Each tooth of our stator needs a former that insulates its coil from the iron. There are twelve teeth, 30 degrees apart, so 120,000 formers a year.

The tooth is 10.5 mm wide and 100 long. The former slides on from outside and has from 36 mm, at the tooth's shoe, to the yoke's flat at 54.4 mm from the motor's axis. The coil is 17 turns of 1.76 mm wire in two layers.

Lengthwise, from the stack's middle: room ends 58 mm to the front. At 59 mm to the rear lies a ring-shaped circuit board, 74.4 mm inside, which needs support and centring. Both wire ends must meet its holes, 55.2 mm out and 7.23 and 9.03 mm either side of the tooth's centre line. At one tooth a motor lead is soldered into the board too, 53 mm out and 0.9 mm off that line, on the side of the 9.03 mm hole; its soldered end needs room in the former, and all twelve formers are to be alike.

A yoke at 180 C is slid on from the front, its grooves, 4.8 wide and 1.2 deep, passing over the teeth's ends. In service expect 140 C.

PPS with 40% glass stands the 180 C yoke and still flows into thin walls, so I mould it in that.

At its outer end the barrel's sides are 1 mm thick, with 0.1 mm of play on the tooth; 0.6 degrees of draft opens the passage toward the shoe, the end that goes on first, and leaves 0.8 mm of wall there. The barrel's ends are up to 1.9 mm thick with 2 mm corners, so the wire bends gently. Cheeks just under 1 mm thick leave 16.3 mm between them: nine wires side by side.

The rear ends reach 59 mm, so the board rests on them 3.1 mm clear of the turns. A 6 mm wide tab on the inner cheek stands 3.5 mm further and centres the board by its bore. Notches 1.72 mm wide grip the 1.76 mm wire and hold both ends under their holes.

At the front a ramp rises to the tooth's end and leads the yoke's groove onto it, as nobody can nudge twelve teeth while the yoke is hot.

CAD program (FreeCAD, mm):

```python
"""Bobbin. It slides over a tooth along x; the origin is on the motor's axis, in the middle of the stack."""

import math
import FreeCAD as App
import Part
from FreeCAD import Vector

LEAD_IN = 0.5
STACK_L = 100
TOOTH_W = 10.5
SHOE_R = 36
YOKE_FLAT, TONGUE_H, TONGUE_W = 54.4, 1.2, 4.8  # each tooth ends in a tongue with flanks of 45 degrees, which wedges in a groove of the yoke
BOBBIN_WALL, BOBBIN_CHEEK, BOBBIN_PLAY, BOBBIN_DRAFT = 1, 0.9, 0.1, 0.6
BOBBIN_END_PLAY, BOBBIN_END_WALL, BARREL_CORNER = 0.4, 1.9, 2
BOBBIN_FRONT, BOBBIN_REAR, CHEEK_W = 57, 59, (18.8, 24)  # from the middle of the stack; the board rests on the rear ends, 3.1 clear of the turns
BOBBIN_TOP = YOKE_FLAT - 2 * BOBBIN_PLAY
BARREL_R = TOOTH_W / 2 + BOBBIN_PLAY + BOBBIN_WALL
BARREL_END = STACK_L / 2 + BOBBIN_END_PLAY + BOBBIN_END_WALL
TAB_W, TAB_H, STUB_BAY = 6, 3.5, (8, 1.5)  # the tabs that centre the board, and the room for a lead's soldered end
COPPER_D, ENAMEL = 1.7, 0.03
WIRE_D = COPPER_D + 2 * ENAMEL
WIRE_PITCH = 1.8
LAYER_R = (BARREL_R + WIRE_D / 2, BARREL_R + WIRE_D / 2 + WIRE_PITCH)
WIRE_NOTCH_W, WIRE_NOTCH_FLOOR = WIRE_D - 0.04, 51.4  # the notch grips the wire
LEAD_R = 53
LEAD_ANGLES = {"V": -16, "U": -1, "W": 14}


def lean(height, angle):
    return height * math.tan(math.radians(angle))


def outline(corners, z):
    """A closed wire through corners (x, y) at height z."""
    points = [Vector(x, y, z) for x, y in corners]
    return Part.makePolygon(points + points[:1])


def along_x(edge):
    return isinstance(edge.Curve, Part.Line) and abs(edge.Curve.Direction.x) > 0.9999


def rounded_box(size, corner, radius):
    """A box whose four edges along x are rounded."""
    box = Part.makeBox(*size, corner)
    return box.makeFillet(radius, [e for e in box.Edges if along_x(e)])


def tongue():
    """Half the end of a tooth, from its tip to its shoulder."""
    return [(YOKE_FLAT + TONGUE_H, TONGUE_W / 2 - TONGUE_H), (YOKE_FLAT, TONGUE_W / 2)]


def both_sides(half):
    return [*((x, -y) for x, y in reversed(half)), *half]


def cheek(face, way, width, length):
    """A bobbin's cheek, which thins toward its edges; it grows from its face along way."""
    thick = BOBBIN_CHEEK + 0.05
    edge = face + way * (thick - lean(width / 2, BOBBIN_DRAFT))
    profile = outline([(face, -width / 2), (edge, -width / 2), (face + way * thick, 0), (edge, width / 2), (face, width / 2)], BOBBIN_FRONT)
    return Part.Face(profile).extrude(Vector(0, 0, -length))


def ramp(z, less):
    half = [*((x - less, y) for x, y in tongue()), (BOBBIN_TOP - BOBBIN_CHEEK / 2 - less, TONGUE_W / 2)]
    return outline(both_sides(half), z)


def bobbin_body():
    body = rounded_box((BOBBIN_TOP - SHOE_R, 2 * BARREL_R, 2 * BARREL_END), Vector(SHOE_R, -BARREL_R, -BARREL_END), BARREL_CORNER)
    body = body.multiFuse([
        cheek(SHOE_R, 1, CHEEK_W[0], 2 * BOBBIN_FRONT),
        cheek(BOBBIN_TOP, -1, CHEEK_W[1], BOBBIN_FRONT + BOBBIN_REAR),
    ]).removeSplitter()
    corners = [e for e in body.Edges if along_x(e) and abs(e.CenterOfMass.z) > BARREL_END + 1 and abs(e.CenterOfMass.y) > BARREL_R]
    body = body.makeFillet(1.5, corners)
    body = body.fuse(cheek(SHOE_R, 1, TAB_W, BOBBIN_FRONT + BOBBIN_REAR + TAB_H)).removeSplitter()

    # the tab's lead-in
    lead_in = Part.makeBox(LEAD_IN, 2 * TAB_W, LEAD_IN, Vector(-LEAD_IN / 2, -TAB_W, -LEAD_IN / 2))
    lead_in.rotate(Vector(0, 0, 0), Vector(0, 1, 0), 45)
    lead_in.translate(Vector(SHOE_R + BOBBIN_CHEEK, 0, -BOBBIN_REAR - TAB_H))
    body = body.cut(lead_in)

    # a ramp leads the yoke's groove onto the tooth's tongue
    guide = Part.makeLoft([ramp(STACK_L / 2 + 2 * BOBBIN_END_PLAY, BOBBIN_PLAY / 2), ramp(BOBBIN_FRONT - 1, TONGUE_H)], True, True)
    guide = guide.common(Part.makeBox(10, 2 * TONGUE_W, 20, Vector(BOBBIN_TOP, -TONGUE_W, BOBBIN_FRONT - 15)))
    return body.fuse(guide).removeSplitter()


def wire_notches():
    """In the rear end of the outer cheek: two that hold the coil's ends, and the bay for a lead's stub."""
    depth = 2 * BOBBIN_CHEEK
    x = BOBBIN_TOP - depth
    r = WIRE_NOTCH_W / 2
    notches = []
    for y in (LAYER_R[0], -LAYER_R[1]):
        left = Vector(x, y - r, -WIRE_NOTCH_FLOOR - r)
        right = Vector(x, y + r, -WIRE_NOTCH_FLOOR - r)
        floor = Part.Arc(left, Vector(x, y, -WIRE_NOTCH_FLOOR), right).toShape()
        sides = Part.makePolygon([right, Vector(x, y + r, -BOBBIN_REAR - 1), Vector(x, y - r, -BOBBIN_REAR - 1), left])
        notches.append(Part.Face(Part.Wire([floor, *sides.Edges])).extrude(Vector(depth, 0, 0)))
    lead_y = LEAD_R * math.sin(math.radians(LEAD_ANGLES["U"]))
    notches.append(rounded_box((depth, STUB_BAY[0], 2 * STUB_BAY[1]), Vector(x, lead_y - STUB_BAY[0] / 2, -BOBBIN_REAR - STUB_BAY[1]), 1))
    return notches


height = BOBBIN_TOP - SHOE_R

# the passage for the tooth narrows from the shoe to the yoke
half_w, half_l = TOOTH_W / 2 + BOBBIN_PLAY, STACK_L / 2 + BOBBIN_END_PLAY
draft = lean(height, BOBBIN_DRAFT)
passage = Part.makeWedge(
    -half_l - draft, 0, -half_w - draft, -half_w, -half_l,
    half_l + draft, height, half_w + draft, half_w, half_l,
)
passage.rotate(Vector(0, 0, 0), Vector(1, 1, 1), -120)  # its y, z and x become x, y and z
passage.translate(Vector(SHOE_R, 0, 0))

bobbin = bobbin_body()
for notch in wire_notches():
    bobbin = bobbin.cut(notch)
bobbin = bobbin.cut(passage).removeSplitter()

result = bobbin
Part.show(result)
```
